The last joint of a robot's wrist turns in a thin crossed roller bearing. This part holds the bearing's outer ring in the wrist body and carries the joint's seal.

Datum: the joint's axis and the body's lower face.

- Bearing outer ring: 66 mm outside, 58 mm inside; its underside lies 8 mm up inside a 66 mm bore.
- Body: 96 mm wide, with a flat back 37 mm from the axis. Five M3 threads on an 81 mm circle, at 60° steps, none toward the back.
- Seal: 55 × 63 × 5 mm, pressed in from below.
- The turning tool flange begins 10 mm below the datum.
- Loads: 130 N of hanging weight, and a tilting moment of up to 100 N m.
- Grease inside, welding dust outside. 60 a year.

The part is a ring with a step, so it is turned from 6061, and only the flat and the screw holes are milled.

A spigot of 65.95 mm enters the body's bore and presses on the bearing ring. It is 61 mm inside, so it touches only the outer ring. It is 8.2 mm long where the bore offers 8, and the remaining 0.2 mm gap under the flange makes sure the screws clamp the bearing and not the body.

The flange ends 9 mm below the body, 1 mm clear of the tool flange. It holds the seal's 5 mm seat and counterbores that sink the M3 heads. The circle's sixth place is empty, so the middle of the five screws lies 8.1 mm from the axis, and the two beside the empty place are loaded most. 100 N m toward the back gives each 100 × 0.02835 / 0.002952 = 960 N, 100 N m sideways gives 100 × 0.0351 / 0.00492 = 713 N, and the worst direction between gives √(960² + 713²) = 1.2 kN. The proof load of an M3 of class 8.8 is 2.9 kN. The flange is 92 mm across, just inside the body, and is cut flat at 37 mm to follow its back.

The part in build123d (millimetres):

```python
"""J6 retainer, for the wrist's last joint. The origin lies on the joint's axis, 68 mm above the body's lower face; z points up, and the body's flat back is toward -y."""

import math
from functools import cache
from typing import NamedTuple
from build123d import *

CLEAR = {2.5: 2.9, 3: 3.4, 4: 4.5, 5: 5.5, 6: 6.6, 8: 9, 10: 11, 12: 13.5, 16: 17.5}
SINK = {2.5: 5.5, 3: 6.5, 4: 8.5, 5: 10.5, 6: 11, 8: 15, 10: 18, 12: 20.5, 16: 26}
FIT = 0.05  # play of a spigot in its register
LEAD_IN = 0.5
CLAMP_GAP = 0.2  # under a ring or flange that clamps a bearing
HERE = Location()
UNDER = (Align.CENTER, Align.CENTER, Align.MAX)
CUT = Mode.SUBTRACT


class Screws(NamedTuple):
    """A pattern of screws: thread, length, clamped length, and the seats of their heads (z out of the work)."""
    m: float
    length: float
    grip: float
    at: list


def polar(r, angle):
    return r * math.cos(math.radians(angle)), r * math.sin(math.radians(angle))


def over(z=0):
    """Turned over, at that height."""
    return Pos(0, 0, z) * Rot(180, 0, 0)


J6_ROLLER = (50, 66, 8)
BODY_BACK = -37
BODY_FOOT = -68
J6_BEARING, J6_SEAL = Pos(0, 0, -60), (55, 63, 5)
J6_RETAINER_SCREWS = Screws(3, 12, 5, [Pos(*polar(40.5, a)) * over(BODY_FOOT - 5) for a in range(-30, 211, 60)])


def stepped(start, outside, inside=(), edge=LEAD_IN):
    """Half section (r, z) of a round piece from z = start; outside and inside are (diameter, up to z), and outer corners get a lead-in."""
    def side(steps):
        low, points = start, []
        for d, high in steps:
            points += [(d / 2, low), (d / 2, high)]
            low = high
        return points
    points = side(outside) + side(inside or [(0, outside[-1][1])])[::-1]
    broken = []
    for a, b, c in zip(points[-1:] + points, points, points[1:] + points[:1]):
        u, v = Vector(b) - Vector(a), Vector(c) - Vector(b)
        if b[0] > 0 and u.cross(v).Z > 0 and min(u.length, v.length) > 2.2 * edge > 0:
            broken += [tuple(Vector(b) - u.normalized() * edge)[:2], tuple(Vector(b) + v.normalized() * edge)[:2]]
        else:
            broken.append(b)
    return broken


def outline(points, on=Plane.XY):
    """A face from corners (x, y) or (x, y, radius)."""
    with BuildSketch() as sketch:
        Polygon(*[p[:2] for p in points], align=None)
        for p in points:
            if len(p) > 2 and p[2]:
                fillet(sketch.vertices().sort_by_distance(p[:2])[0], p[2])
    face = sketch.sketch.face()
    return on * (face if face.normal_at().Z > 0 else -face)


def turned(points, at=HERE, mode=Mode.ADD):
    add(Solid.revolve(outline(points, Plane.XZ), 360, Axis.Z).moved(at), mode=mode)


def block(x0, x1, y0, y1, z0, z1, mode=Mode.ADD):
    with Locations(((x0 + x1) / 2, (y0 + y1) / 2, (z0 + z1) / 2)):
        Box(abs(x1 - x0), abs(y1 - y0), abs(z1 - z0), mode=mode)


def bore(places, d, depth, above=0):
    """Flat-bottomed holes from each place into the work, cleared for some way above it."""
    with Locations(*[at * Pos(0, 0, above) for at in places]):
        Cylinder(d / 2, depth + above, align=UNDER, mode=CUT)


def seats(screws, piece=HERE, down=0):
    return [piece.inverse() * at * Pos(0, 0, -down) for at in screws.at]


def clearance(screws, piece=HERE, sink=0):
    """Through holes for the screws in a piece that stands at that place, counterbored by sink."""
    bore(seats(screws, piece), CLEAR[screws.m], screws.grip)
    if sink:
        bore(seats(screws, piece), SINK[screws.m], 0, sink)


@cache
def make_j6_retainer():
    low = BODY_FOOT - 9
    with BuildPart() as ring:
        turned(stepped(low, [(92, BODY_FOOT - CLAMP_GAP), (J6_ROLLER[1] - FIT, J6_BEARING.position.Z)], [(J6_SEAL[1], low + J6_SEAL[2]), (J6_ROLLER[1] - 5, J6_BEARING.position.Z)]))
        block(-50, 50, -50, BODY_BACK, low, BODY_FOOT, CUT)
        clearance(J6_RETAINER_SCREWS, sink=5)
    return ring.part


result = make_j6_retainer()
```
